A 3.2 kg robot reverses up this piece into its cleaning station and stands on it, nose down. Measure from the floor at the middle of the bay's mouth, y to the rear. The robot's plane slopes 7.5 degrees and is 28.5 mm high at y = -74, where its two 70 x 18 mm tyres stop, 230 mm apart. Its 24 mm caster then stands in the middle at y = -219. The wheels can push with 34 N. The station's base offers two tongues, 16 mm wide with their tops at 7.5 mm, with holes at x = ±170, y = -10: the left 6.6 mm round, the right a slot of 9.6 x 6.6. Keep clear of a wash tray, 274 mm wide, behind y = -46, and of a port collar, 68.4 x 26.4 mm, centred at y = -80. A rubber seal, 180 x 62 mm, lies 1.2 mm deep in the slope round the port. Inside its window, 154 x 36 mm, the docked robot's roller turns and reaches 1 mm below the plane. Keep ribs out of a strip 92 mm wide behind y = -99, where the base's dust duct lies under the ramp, up to 20.5 mm high. Reach at most 300 mm forward. It gets wet; 60,000 a year.

The robot must climb easily and then stay put. I mould a 2.5 mm ABS shell, open below, with 1.4 mm ribs; two of them run right under the tyres. The front edge is 1.2 mm high at y = -237, and a nose of 15 degrees leads up to the 7.5 degree slope.

At the caster's place the nose would lie about 3 mm under the robot's plane, so a raised land in the middle carries the caster. The land has a steeper nose of its own, 24 degrees from an edge 2.4 mm high. The middle rib rises with the land to 1 mm under its surface, so that it joins the shell. If it followed the 15 degree nose, it would stop up to 2.1 mm short of the land's underside from y = -223 to -206, and the core's steel in that gap would be trapped. Ridges 2.5 mm high ahead of the tyres keep the robot from rolling out. Studs and bars 0.6 mm high give grip when wet.

Two hollow pegs, 6.2 mm at the tip, drop into the base. The left one locates the ramp, and the right one floats in its slot. The rear wall is notched 20 mm wide over the 16 mm tongues, so that the notches don't bind first. Two wedges along the sides rise to 57 mm.

CAD program (build123d, mm):

```python
"""Ramp."""

from functools import cache
from math import acos, atan2, cos, dist, pi, radians, sin, tan
from build123d import *

TRACK = 230
ROLLER_L = 152
INNER = 2.5
RAMP_SLOPE, RAMP_FRONT, RAMP_HALF, RAMP_CORNER = 7.5, -237, (199, 206.5), 48
RAMP_LIP, RAMP_KNEE, CASTER_LAND = 1.2, -195, (-222, 14)  # the wheels climb a long, flat nose; the docked caster stands on a land in its middle
WEDGE_X, WEDGE_FRONT, WEDGE_TOP, WEDGE_KNEE = 189, (-104, 39), 57, -10
RAMP_PAD = (-68, -18, 11, 37)
GRIP_X, GRIP_Y = range(92, 170, 15), range(-212, -120, 16)
DOCK_Y = -74
DOCK_Z = 28.5
BASE_TOP = 7.5
PORT = (-32, 32, -91, -69)
RAMP_PEG, TRAY = (170, -10), (-137, 137, -46, 88)
RAMP_FLOAT = 1.5
CHOCK = (-13, 2.5)
ROBOT = Location((0, DOCK_Y, DOCK_Z), (RAMP_SLOPE, 0, 0))
SIDES = {1: "right", -1: "left"}  # as seen from the front


def outline(*corners):
    """A closed outline through corners (u, v) or (u, v, radius), anticlockwise. Calling it with a distance grows it."""

    def edges(grow=0):
        arcs = []
        for a, b, c in zip((corners[-1], *corners), corners, (*corners[1:], corners[0])):
            into, out = (Vector(q[0] - p[0], q[1] - p[1]).normalized() for p, q in ((a, b), (b, c)))
            turn = atan2(into.cross(out).Z, into.dot(out))
            away = (Vector(into.Y, -into.X) + Vector(out.Y, -out.X)).normalized()
            at = Vector(b[0], b[1]) + away * (grow / cos(turn / 2))
            r = b[2] + grow * (1 if turn > 0 else -1) if len(b) > 2 and b[2] else 0
            leg, sag = r * abs(tan(turn / 2)), r * (1 / cos(turn / 2) - 1) * (1 if turn > 0 else -1)
            arcs.append((at - into * leg, at - away * sag, at + out * leg))
        return linked(arcs)

    return edges


def belt(*circles):
    """The outline that a belt takes round circles (u, v, radius), anticlockwise."""

    def edges(grow=0):
        touch = [atan2(b[1] - a[1], b[0] - a[0]) - acos((a[2] - b[2]) / dist(a[:2], b[:2])) for a, b in zip(circles, (*circles[1:], circles[0]))]
        arcs = []
        for (u, v, r), start, end in zip(circles, (touch[-1], *touch), touch):
            arcs.append([Vector(u + (r + grow) * cos(t), v + (r + grow) * sin(t)) for t in (start, start + (end - start) % (2 * pi) / 2, end)])
        return linked(arcs)

    return edges


def linked(arcs):
    edges = []
    for arc, following in zip(arcs, (*arcs[1:], arcs[0])):
        edges += [e for e in (arc, (arc[2], following[0])) if (e[0] - e[-1]).length > 1e-6]
    return edges


def rect(u0, u1, v0, v1, r=0):
    (u0, u1), (v0, v1) = sorted((u0, u1)), sorted((v0, v1))
    return outline((u0, v0, r), (u1, v0, r), (u1, v1, r), (u0, v1, r))


def oblong(u, v, width, height):
    r = min(width, height) / 2
    return belt((u - width / 2 + r, v - height / 2 + r, r), (u + width / 2 - r, v + height / 2 - r, r))


def sketch(shape, grow=0, flip=1):
    runs = [[Vector(p.X, flip * p.Y) for p in run[::flip]] for run in shape(grow)[::flip]]
    wire = Wire([Edge.make_three_point_arc(*run) if len(run) == 3 else Edge.make_line(*run) for run in runs])
    return Face(wire)


ALONG = {"x": (Plane.YZ, 1), "y": (Plane.XZ, -1), "z": (Plane.XY, 1)}


def prism(shape, start, end, draft=0, along="z", grow=0):
    """The outline extruded from start to end; it narrows by the draft in degrees, or widens if that is negative."""
    plane, way = ALONG[along]
    start, end = way * start, way * end
    if draft < 0:
        start, end, draft, grow = end, start, -draft, grow + abs(end - start) * tan(radians(-draft))
    face, reach = sketch(shape, grow, 1 if end > start else -1), (0, 0, abs(end - start))
    solid = Solid.extrude_taper(face, reach, draft) if draft else Solid.extrude(face, reach)
    return solid.moved(plane.location * Location((0, 0, start), (0 if end > start else 180, 0, 0)))


def block(x0, x1, y0, y1, z0, z1, draft=0):
    return prism(rect(x0, x1, y0, y1), z0, z1, draft)


def rod(u, v, d, start, end, draft=0, along="z"):
    """A cylinder, or with draft a cone that has diameter d at its start."""
    plane, way = ALONG[along]
    length, seat = abs(end - start), Plane(plane.from_local_coords((u, v, way * start)), plane.x_dir, plane.z_dir * way * (end - start))
    return Solid.make_cone(d / 2, d / 2 - length * tan(radians(draft)), length, seat) if draft else Solid.make_cylinder(d / 2, length, seat)


def put(*solids):
    add(list(solids))


def cut(*solids):
    add(list(solids), mode=Mode.SUBTRACT)


def ramp_z(y):
    """Height of the plane that the docked robot stands on."""
    return DOCK_Z + (y - DOCK_Y) * tan(radians(RAMP_SLOPE))


def below_ramp(by=0):
    return prism(outline((-260, -20), (260, -20), (260, ramp_z(260) - by), (-260, ramp_z(-260) - by)), -260, 260, along="x")


def both(places):
    return [(s * x, y) for x, y in places for s in (1, -1)]


RAMP = outline((-RAMP_HALF[0], RAMP_FRONT, RAMP_CORNER), (RAMP_HALF[0], RAMP_FRONT, RAMP_CORNER), (RAMP_HALF[1], -1), (-RAMP_HALF[1], -1))
PORT_WINDOW, SEAL_WIDTH, SEAL_SUNK = (-ROLLER_L / 2 - 1, ROLLER_L / 2 + 1, -23, 13), 13, 1.2  # the port's seal, in the robot's frame; its recess lets the docked roller turn freely


def ramp_top(y):
    """Height of the wheels' track."""
    return min(ramp_z(y), RAMP_LIP + (ramp_z(RAMP_KNEE) - RAMP_LIP) * (y - RAMP_FRONT) / (RAMP_KNEE - RAMP_FRONT))


def ramp_body(inset=0, low=0):
    """The ramp with its two wedges, made smaller by inset."""
    slope = outline((RAMP_FRONT - 6, -20), (10, -20), (10, ramp_z(10)), (RAMP_KNEE, ramp_z(RAMP_KNEE), 60), (RAMP_FRONT - 6, ramp_top(RAMP_FRONT - 6)))
    wedge = outline((WEDGE_FRONT[0] - 2, -20), (10, -20), (10, WEDGE_TOP), (WEDGE_KNEE, WEDGE_TOP, 10), (*WEDGE_FRONT, 4))
    wedges = [(prism(wedge, s * 150, s * 230, along="x", grow=-inset) & block(s * (WEDGE_X + inset), s * 240, -130, 30, 0, 70, 1)).solid() for s in SIDES]
    knee, half = CASTER_LAND
    crest = outline((RAMP_FRONT - 6, -20), (RAMP_KNEE + 8, -20), (RAMP_KNEE + 8, ramp_z(RAMP_KNEE + 8) - 0.02), (knee, ramp_z(knee) - 0.02, 8), (RAMP_FRONT - 6, -0.2))
    flanks = outline((-half - 60, -10), (half + 60, -10), (half, 14), (-half, 14))
    land = (prism(crest, -80, 80, along="x", grow=-inset) & prism(flanks, -250, -180, along="y", grow=-inset)).solid()
    return (prism(slope, -230, 230, along="x", grow=-inset).fuse(*wedges, land) & prism(RAMP, low, 70, 1, grow=-inset)).solid()


def ramp_notches():
    """Where the ramp lies over the base's two tongues."""
    half = 8.5 + RAMP_FLOAT
    return [block(x - half, x + half, -6, 2, 0, BASE_TOP + 0.3, 1) for x, y in both([RAMP_PEG])]


@cache
def make_ramp():
    with BuildPart() as ramp:
        put(ramp_body())
        cut(ramp_body(INNER))
        ribs = [block(x - 0.7, x + 0.7, RAMP_FRONT + 14, -2 if abs(x) > 140 else TRAY[2] - 4 if abs(x) > 50 else -112, 0, 45, -0.5) for x in (-152, -115, -60, 0, 60, 115, 152)]
        under_skin = ramp_body(1, -1)  # ribs and pegs end 1 mm under the surface, the caster's land included, so that all join the shell
        put(*[s for rib in ribs + [rod(x, y, 6.2, 3, 45, -1) for x, y in both([RAMP_PEG])] for s in (rib & under_skin).solids()])
        cut(*[s for x, y in both([RAMP_PEG]) for s in (rod(x, y, 3.2, 3, 45, 0.5) & below_ramp(INNER)).solids()])
        cut(prism(rect(TRAY[0], TRAY[1], TRAY[2], 30, 12), 0, 60, grow=0.5), prism(rect(*PORT, 6), 0, 60, grow=2.8))
        cut(*ramp_notches(), ROBOT * prism(rect(*PORT_WINDOW, 3), -SEAL_SUNK, 1, -10, grow=SEAL_WIDTH + 0.1))
        chock = outline((CHOCK[0] - 19.6, -1), (CHOCK[0] + 8.4, -1), (*CHOCK, 1))
        put(*[ROBOT * (prism(chock, x - 14, x + 14, along="x") & block(x - 12, x + 12, -50, 10, -1, 4, 20)).solid() for x in (-TRACK / 2, TRACK / 2)])
        put(*[prism(oblong(s * (GRIP_X[0] + GRIP_X[-1]) / 2, y + 8, GRIP_X[-1] - GRIP_X[0] + 6, 2), ramp_top(y + 8) - 1, ramp_top(y + 8) + 0.6, 10) for s in SIDES for y in GRIP_Y])  # tread for the wheels
        put(*[rod(s * x, y, 3, ramp_top(y) - 1, ramp_top(y) + 0.6, 10) for s in SIDES for x in GRIP_X for y in GRIP_Y])
        groove = prism(rect(*RAMP_PAD, 4), -220, 220, along="x", grow=0.5) - prism(rect(*RAMP_PAD, 4), -220, 220, along="x", grow=-0.5)
        cut(*(groove - prism(RAMP, 0, 70, 1, grow=-0.7)).solids())  # a grooved outline on each side wall
    return ramp.part


result = make_ramp()
```
